A rescue parachute leaves a small aircraft through an opening in the crowned plastic deck behind the cabin. The opening is 410 mm wide and 338 mm long, with 12 mm corners. Design its cover, which must keep out rain and stay on at 160 km/h, yet come away at once when the parachute's rocket strikes it from below, with no help from the pilot. The deck's own front edge lies 20 mm ahead of the opening. Along the centreline the deck drops about 12 mm from front to rear, and it falls away in a curve to both sides. Suction can reach 1.2 kPa. Ten aircraft a year each need one.

Anything with screws or a catch could hold the cover back, so it only lies on the deck in a bead of soft sealant, which the rocket peels open. Suction pulls with about 200 N. Spread over roughly 0.036 m2 of bead, that is about 6 kPa, which soft sealant holds easily.

The cover should be light and bend readily when struck. I thermoform it in ASA, like the deck, to a finished wall of 1.2 mm, so it weighs a little over 0.2 kg. Forming gives it the deck's own crown, with the inner face raised to 1.5 mm above the deck for the sealant. Cover and deck can each come out of the mould about 0.5 mm off, so with a mere glue line of 0.1 mm they would touch in some places and stand up to 1.1 mm apart in others, which would let in rain. From 1.5 mm the gap can vary between 0.5 and 2.5 mm. The bead is laid 3 mm high, so that it is squeezed all round without straining the cover.

It laps the opening by 18 mm in front and behind, which stays within the 20 mm of deck available ahead. At the sides it runs down to one level rim, which can be trimmed in a single flat cut.

The part in CadQuery (millimetres):

```python
"""Parachute cover."""

import math
import cadquery as cq

SIDES = (1, -1)  # port, starboard
BODY_HALF = 318
CABIN_Y = (2300, 3540)
TAIL_TAPER, TAIL_BLEND = 5.5, 4500
TAIL_Y = 5860
DECK_ROWS = [(0, 697, 704, 2), (12, 698, 724, 2), (40, 703, 744, 2), (100, 717, 774, 2), (330, 768, 835, 2.1), (700, 848, 925, 2.2), (1150, 948, 1025, 2.3), (1600, 1022, 1112, 2.3), (1880, 1066, 1160, 2.3), (2000, 1085, 1212, 2.3), (2150, 1109, 1310, 2.3), (2400, 1155, 1472, 2.3), (2700, 1216, 1610, 2.3), (3000, 1278, 1686, 2.3), (3300, 1340, 1712, 2.4), (3600, 1410, 1708, 2.5), (4000, 1575, 1690, 2.6), (4350, 1628, 1675, 2.8), (4750, 1622, 1675, 2.8), (5400, 1580, 1675, 2.8), (6100, 1470, 1675, 2.4)]
DRAFT = 1.2
SKIRT = 28  # decks reach this far behind the side panels
SILL_Z, SILL_TILT = 660, 11.1  # the plane under nose deck and canopy
TAIL_JOINT = 4900
REAR_SILL = [(3475, 1375), (4080, 1453), (4300, 1398), (4520, 1390), (TAIL_JOINT, 1422), (5300, 1478), (TAIL_Y, 1485)]
DECK_RIM = [*((y, SILL_Z + y * math.tan(math.radians(SILL_TILT))) for y in (0, 1500, 3000)), *((y, z - SKIRT) for y, z in REAR_SILL)]
ESCAPE, ESCAPE_LAP, ESCAPE_RIM, ESCAPE_T = (205, 3512, 3850), 18, 1646, 1.2  # the parachute's way through the rear deck (half width, front, rear), and its cover
ESCAPE_GAP = 1.5  # between deck and cover, for a bead of sealant laid 3 high: each shell can be 0.5 off


def sin(degrees):
    return math.sin(math.radians(degrees))


def cos(degrees):
    return math.cos(math.radians(degrees))


def tan(degrees):
    return math.tan(math.radians(degrees))


def faired(rows, at):
    """The values at a station of smooth curves that pass through the rows and never overshoot them."""
    k = min(max(sum(row[0] <= at for row in rows), 1), len(rows) - 1) - 1
    step = rows[k + 1][0] - rows[k][0]
    t, values = (at - rows[k][0]) / step, []
    for column in range(1, len(rows[0])):
        rates = [(rows[i + 1][column] - rows[i][column]) / (rows[i + 1][0] - rows[i][0]) for i in (max(k - 1, 0), k, min(k + 1, len(rows) - 2))]
        p, q = (2 * a * b / (a + b) if a * b > 0 else 0 for a, b in zip(rates, rates[1:]))
        values.append((1 + 2 * t) * (1 - t) ** 2 * rows[k][column] + t * (1 - t) ** 2 * step * p + t * t * (3 - 2 * t) * rows[k + 1][column] + t * t * (t - 1) * step * q)
    return values


def spaced(first, last, step):
    count = max(round(abs(last - first) / step), 1)
    return [first + (last - first) * k / count for k in range(count + 1)]


def taper(run, radius, angle):
    """How far a side has come in, along an arc that leads into a straight taper."""
    arc = min(max(run, 0), radius * sin(angle))
    return radius - math.sqrt(radius**2 - arc**2) + max(run - arc, 0) * tan(angle)


def half_width(y):
    """Half width of the body from the cabin aft."""
    return BODY_HALF - taper(y - CABIN_Y[1], TAIL_BLEND, TAIL_TAPER)


def shoulder(y):
    """Half width where the deck's side ends: the side leans in by its draft from the rim."""
    return half_width(y) - abs(faired(DECK_ROWS, y)[0] - faired(DECK_RIM, y)[0]) * tan(DRAFT)


def swell(point):
    """1 on the deck, less inside it."""
    edge, middle, full = faired(DECK_ROWS, point.y)
    return ((abs(point.x) / shoulder(point.y)) ** full + abs((point.z - edge) / (middle - edge)) ** full) ** (1 / full)


def crown(y, depth=0.0):
    """Points across the deck at y, from port to starboard, depth under its surface."""
    edge, middle, full = faired(DECK_ROWS, y)
    points = []
    for angle in range(0, 181, 15):
        reach = (abs(cos(angle)) ** full + abs(sin(angle)) ** full) ** (-1 / full)
        point = cq.Vector(shoulder(y) * reach * cos(angle), y, edge + (middle - edge) * reach * sin(angle))
        rise = cq.Vector(*(swell(point + step) - swell(point - step) for step in (cq.Vector(0.1, 0, 0), cq.Vector(0, 0.1, 0), cq.Vector(0, 0, 0.1))))
        across = cq.Vector(rise.x, 0, rise.z)
        points.append(point - across * (depth * rise.Length / across.Length**2))
    return points


def arch(points):
    """A spline at even steps, so that the sections of a loft match."""
    pace = (points[1] - points[0]).Length
    tangents = [cq.Vector(-tan(DRAFT), 0, way) * pace for way in (1, -1)]
    return cq.Edge.makeSpline(points, tangents=tangents, parameters=list(range(len(points))), scale=False)


def hull(first, last, base, depths, origin):
    """The deck's wall between two depths, with upright sides that run on to the level base."""
    sections = []
    for y in spaced(first, last, min(100, (last - first) / 12)):
        edges, feet = [], []
        for depth in depths:
            points = [point - origin for point in crown(y, depth)]
            feet.append([point + cq.Vector(-side * tan(DRAFT), 0, 1) * (base - point.z) for side, point in zip(SIDES, (points[0], points[-1]))])
            edges += [cq.Edge.makeLine(feet[-1][0], points[0]), arch(points), cq.Edge.makeLine(points[-1], feet[-1][1])]
        edges += [cq.Edge.makeLine(*pair) for pair in zip(*feet)]
        sections.append(cq.Wire.assembleEdges(edges))
    form = cq.Solid.makeLoft(sections)
    return form if form.Volume() > 0 else cq.Solid.makeLoft(sections[::-1])  # a loft that comes out inside out is made from the other end


first, last = ESCAPE[1] - ESCAPE_LAP, ESCAPE[2] + ESCAPE_LAP
depth = -ESCAPE_T - ESCAPE_GAP
origin = cq.Vector(0, (first + last) / 2, ESCAPE_RIM)  # amidships on the level of the rim

form = hull(first - 30, last + 30, -325, [depth, depth + ESCAPE_T], origin)
trim = cq.Workplane("XY").box(800, last - first, 900, centered=(True, True, False))

result = cq.Workplane(obj=form).intersect(trim)
```
